- Signal lamp window in a rounded corner of a robot's plastic hood; it also carries the lamp's circuit board.
- Datum: the corner's upright axis and the ground. Outward is along the corner's diagonal; u runs across it.
- Hood: 3 mm wall, about 121 mm outside radius here, flattening to about 1,050 mm beyond u −66, and flaring 4 degrees toward the bottom.
- Opening, cut along the diagonal, with 3 mm corners, as (u, height): (86, 85), (−80, 85), (−88, 79), (−82, 76), (−42, 72), (−10, 66), (72, 66).
- Board: 96 × 20 × 1.6 mm, front face 99 mm out, with two 3.2 mm holes at u ±32, height 78.
- Fitted from inside the hood; green light must show from the front and the side.
- Knocks and cleaning.
- 1,200 a year.

Polycarbonate passes the light and survives knocks. Moulded in green, it needs no separate filter.

The window follows the hood's curve and stands 0.5 mm proud of it. It has 0.6 degrees of draft along the diagonal, the way it is pushed in and drawn from the mould, so the gap round it at the hood's outer face grows from about 0.5 mm at the two ends to 0.8 mm in the middle. The face is 2 mm thick, the sides 1.8 mm.

Behind the hood's wall a flange, 4.5 mm wide and 2 mm thick, follows the curved inside. It stops the lens from being pushed out and gives the adhesive its area.

Two tapered posts reach back from the face to 99 mm, where the board is screwed on with 2.9 mm tapping screws. The LEDs then sit about 20 mm behind the middle of the window, which spreads their light.

The model, in CadQuery:

```python
"""Lens left."""

import math
import cadquery as cq

SIDES = (-1, 1)  # right, left


def tan(degrees):
    return math.tan(math.radians(degrees))


def cos(degrees):
    return math.cos(math.radians(degrees))


def polar(r, degrees, centre=(0, 0)):
    return centre[0] + r * cos(degrees), centre[1] + r * cos(degrees - 90)


NOSE, HALF_W, CORNER_R, BOW_R = 460, 312, 118, 1050  # plan at the shoulder
CORNER_Y = HALF_W - CORNER_R
CORNER_X = NOSE - BOW_R + math.sqrt((BOW_R - CORNER_R) ** 2 - CORNER_Y**2)
BOW_ANGLE = math.degrees(math.asin(CORNER_Y / (BOW_R - CORNER_R)))
HEM_Z = 55
BELT_Z = 88
SHOULDER_Z = 150
FLARE = 4
DRAFT = 2
WALL = 3
LAMP = [(-86, 85), (80, 85), (88, 79), (82, 76), (42, 72), (10, 66), (-72, 66)]  # seen along the corner's diagonal
LAMP_R, LENS_WALL, LENS_FLANGE, LENS_FOOT, LENS_DRAFT = 3, 2, 4.5, 62, 0.6
LED_PLANE = 99
LED_Z = 78
LED_SCREW_X = 32


def plan(out, z):
    """The body's outline from above, `out` beyond the shoulder's, drawn at height z."""
    corner = (CORNER_X, CORNER_Y)
    a, b, c = (polar(CORNER_R + out, t, corner) for t in (BOW_ANGLE, 45, 90))
    return (
        cq.Workplane("XY", origin=(0, 0, z))
        .moveTo(c[0], -c[1])
        .threePointArc((b[0], -b[1]), (a[0], -a[1]))
        .threePointArc((NOSE + out, 0), (a[0], a[1]))
        .threePointArc((b[0], b[1]), (c[0], c[1]))
        .lineTo(-c[0], c[1])
        .threePointArc((-b[0], b[1]), (-a[0], a[1]))
        .threePointArc((-NOSE - out, 0), (-a[0], -a[1]))
        .threePointArc((-b[0], -b[1]), (-c[0], -c[1]))
        .close()
    )


def leaning(out, z, lean, z0, z1, inset):
    """A band of the body from z0 to z1 whose face passes `out` at height z, moved in by `inset`."""
    return plan(out + (z - z0) * tan(lean) - inset / cos(lean), z0).extrude(z1 - z0, taper=lean)


def crease_at(z, below, above, inset):
    """Height of the crease between two bands once both are moved in."""
    return z - inset * (1 / cos(below) - 1 / cos(above)) / (tan(below) - tan(above))


def walls(inset=0.0, top=SHOULDER_Z + 50):
    """The flared lower band and the wall above it, as a solid."""
    belt = (SHOULDER_Z - BELT_Z) * tan(DRAFT)
    crease = crease_at(BELT_Z, FLARE, DRAFT, inset)
    lower = leaning(belt, BELT_Z, FLARE, HEM_Z - 15, crease, inset)
    return lower.union(leaning(0, SHOULDER_Z, DRAFT, crease, top, inset))


def lamp_outline(grow):
    outline = cq.Wire.makePolygon([cq.Vector(-u, z, 0) for u, z in LAMP], close=True)
    outline = outline.fillet2D(LAMP_R, outline.Vertices())
    return outline.offset2D(grow, "arc")[0]


def lamp_prism(grow, draft):
    depth = CORNER_R + 8 - LENS_FOOT
    sections = [
        lamp_outline(grow - z * tan(draft)).moved(cq.Location(cq.Vector(0, 0, LENS_FOOT + z)))
        for z in (0, depth)
    ]
    return cq.Workplane(obj=cq.Solid.makeLoft(sections, True))


def in_corner(inset):
    """The walls' solid as a lamp sees it: x across the corner, y up, z out along the diagonal."""
    corner = cq.Plane(origin=(CORNER_X, CORNER_Y, 0), xDir=(-1, 1, 0), normal=(1, 1, 0))
    return cq.Workplane(obj=walls(inset).val().moved(cq.Location(corner).inverse))


def lens_body():
    front = lamp_prism(-0.2, LENS_DRAFT).intersect(in_corner(-0.5))
    flange = lamp_prism(LENS_FLANGE, 0).intersect(in_corner(WALL + 0.1))
    return front.union(flange)


def lens():
    behind = in_corner(WALL + 0.1 + LENS_WALL)
    room = lamp_prism(-LENS_WALL, LENS_DRAFT).intersect(in_corner(LENS_WALL - 0.5))
    glass = lens_body().cut(behind).cut(room)
    post_limit = in_corner(0.5)
    for s in SIDES:
        foot = cq.Vector(s * LED_SCREW_X, LED_Z, LED_PLANE)
        post = cq.Workplane(obj=cq.Solid.makeCone(2.6, 2.9, 25, foot)).intersect(post_limit)
        screw_hole = cq.Workplane(obj=cq.Solid.makeCone(1.2, 1.05, 12, foot))
        glass = glass.union(post).cut(screw_hole)
    return glass


result = lens()
```
